Design the adjustable strip that takes up side play between a sliding machine column and its bed.

Take the bed's vertical guide face as datum; it is hardened, ground iron. A tongue under the column runs parallel to it, 21 mm away and 360 mm long. The column's sole closes the space above and a keeper closes it below, 70.06 mm apart. The strip travels with the column and rubs on the bed.

Two M16 set screws come through the tongue at mid-height, 65 mm either side of its middle. They have flat tips about 12 mm across, and must also keep the strip from creeping lengthwise.

Worst side load is 50 kN on one strip, ignoring friction in the ways. Travel is 1,390 mm at up to 11 mm/s, with metered oil and some fine chips about. Each machine has two strips; we build 12 machines a year.

Bronze against hardened iron means that the cheap, replaceable strip wears and the bed doesn't. I use CuSn12 flat bar, sawn to the tongue's full 360 mm and milled on its long edges to 70 mm high, +0/-0.05 mm, because the space leaves only 0.06 mm. Averaged over that face 50 kN is 2.0 MPa. But only two screws back the strip, so most of the load passes close to them: spread at 45 degrees from a 12 mm tip through 16.94 mm of bronze, 25 kN falls on a 46 mm circle, about 15 MPa. Tin bronze bears that at 11 mm/s, but it will wear there first.

Thickness is 19.94 mm. In the 21 mm space this leaves 0.06 mm to run in and 1 mm behind for adjustment. A parallel strip needs no matching taper in the tongue.

Two dimples in the back, 16.5 mm across and 3 mm deep, take the screw tips and carry the strip along with the column. They are also the weak spot: 25 kN on a 12 mm tip is about 220 MPa, above the bronze's yield. Friction in the column's ways relieves this, but it should be tested.

The bearing face is milled, then scraped to the bed.

The model, in CadQuery:

```python
"""Column gib, laid on its side: z = 0 is the bed's guide face, +Z points to the tongue, X runs along it and Y is up."""

import cadquery as cq

PLAY = 0.06
DIMPLE = (16.5, 3)
WAY_Z = 1230
LIP_Z = 1160
TONGUE_L = 360
GIB_T = 20
STATIONS = (-65, 65)

result = (
    cq.Workplane("XY", origin=(0, 0, PLAY))
    .box(TONGUE_L, WAY_Z - LIP_Z, GIB_T - PLAY, centered=(True, True, False))
    .cut(
        cq.Workplane("XY", origin=(0, 0, GIB_T))
        .pushPoints([(x, 0) for x in STATIONS])
        .circle(DIMPLE[0] / 2)
        .extrude(-DIMPLE[1])
    )
)
```
